This rod carries the push from the right hip lever to a cuff on the thigh. Datum: a point on the hinge axis; x inward, y backward, z up, in mm.

At the top it turns in two bushes of 5.06 bore, outer faces at y 7.5 and -23.5, with 0.2 of float beyond each. A washer and M3 screw close the rear end. A shoulder 14.5 long goes on ahead of the front bush. At the bottom a sleeve with a 5.2 bore and 110 long slides on it, upright at x 90, y -119, its lower end at z -279.5 when shortest; it moves 80 down. A collar on the sleeve reaches z -160.5. A 2 mm cross pin, fore and aft at z -270.5, guides the sleeve.

Low seats push the cuff, at z -259 when shortest, with 50 N after the lever has met its stop, and with less when it is longer; the rod must give and spring back. 10,000 a year, worn in sweat and rain.

Here bending is a function: the thigh goes on after the lever has stopped. At its shortest the cuff is 290 mm from the front bush, so 50 N gives at most 14.5 N m. On a 5 mm rod (12.3 mm³) that is 1,180 MPa. Oil-tempered spring wire yields at 1,650, a factor of 1.4.

The wire is bent cold in two places and then stress relieved:

- R28 where it leaves the hinge line. The straight before it runs to y -46, past the shoulder's end at -38.
- R60 where it turns down in front of the thigh. The upright straight begins at z -88, well above the collar.

The lower end stops 4 mm above the sleeve's end, so 26 mm stays inside at full length. The rear end is tapped M3, 7.5 mm deep, and a 2 mm cross hole takes the pin. Both ends are tempered back first, as hard wire would break drill and tap. Paint keeps rust off, except where the rod turns in the bushes. They leave 0.06 on the diameter, and a coat 0.04 thick would add 0.08. So the rod is masked from its rear end to y -36, which lies under the shoulder, as that is glued on and must grip bare steel. Behind the shoulder the rod is then greased; the grease must be renewed, as sweat and rain will reach bare wire.

CAD program (build123d, mm):

```python
"""Right rod."""

import math
from functools import cache
from build123d import *

DOWN = (Align.CENTER, Align.CENTER, Align.MAX)
LEG_IN, LEG_AHEAD, LEG_DOWN = 90, 119, 279.5  # from the datum on the hinge axis to the sleeve's lower end
TAP_D, TAP_DRILL, TAP_DEPTH, TAP_HOLE = 3, 2.5, 7.5, 9.5  # M3
KNUCKLE_END = 6.5
BUSH_T = 1
HINGE_FLOAT = 0.2
ROD_D, ROD_AHEAD, ROD_DROP, ROD_RADII, ROD_END, ROD_CHAMFER = 5, 63, 50, (28, 60), 4, 0.3
STOP_PIN_D = 2
STOP_PIN_Z = 9


def tan(angle):
    return math.tan(math.radians(angle))


KNUCKLE_REAR = KNUCKLE_END
ROD_CORNERS = [Vector(0, KNUCKLE_REAR + BUSH_T + HINGE_FLOAT, 0), Vector(0, -ROD_AHEAD, 0), Vector(-LEG_IN, -LEG_AHEAD, -ROD_DROP), Vector(-LEG_IN, -LEG_AHEAD, ROD_END - LEG_DOWN)]
STOP_PIN_AT = Vector(-LEG_IN, -LEG_AHEAD, STOP_PIN_Z - LEG_DOWN)


def rod_line():
    edges, point = [], ROD_CORNERS[0]
    for before, corner, after, radius in zip(ROD_CORNERS, ROD_CORNERS[1:], ROD_CORNERS[2:], ROD_RADII):
        into, out = (corner - before).normalized(), (after - corner).normalized()
        cut = radius * tan(into.get_angle(out) / 2)
        edges += [Edge.make_line(point, corner - into * cut), Edge.make_tangent_arc(corner - into * cut, into, corner + out * cut)]
        point = corner + out * cut
    return Wire([*edges, Edge.make_line(point, ROD_CORNERS[-1])])


@cache
def make_left_rod():
    with BuildPart() as rod:
        with BuildSketch(Plane(ROD_CORNERS[0], z_dir=(0, -1, 0))):
            Circle(ROD_D / 2)
        sweep(path=rod_line())
        chamfer([e for f in rod.faces().filter_by(GeomType.PLANE) for e in f.edges()], ROD_CHAMFER)
        with Locations(Plane(STOP_PIN_AT, z_dir=(0, 1, 0))):
            Cylinder(STOP_PIN_D / 2, 2 * ROD_D, mode=Mode.SUBTRACT)
        with Locations(Plane(ROD_CORNERS[0], z_dir=(0, 1, 0))):  # for the end screw
            Cylinder(TAP_D / 2, TAP_DEPTH, align=DOWN, mode=Mode.SUBTRACT)
            Cylinder(TAP_DRILL / 2, TAP_HOLE, align=DOWN, mode=Mode.SUBTRACT)
    return rod.part


shape = make_left_rod()
plane = Plane.YZ

with BuildPart() as other:
    add(shape.mirror(plane))

result = other.part
```
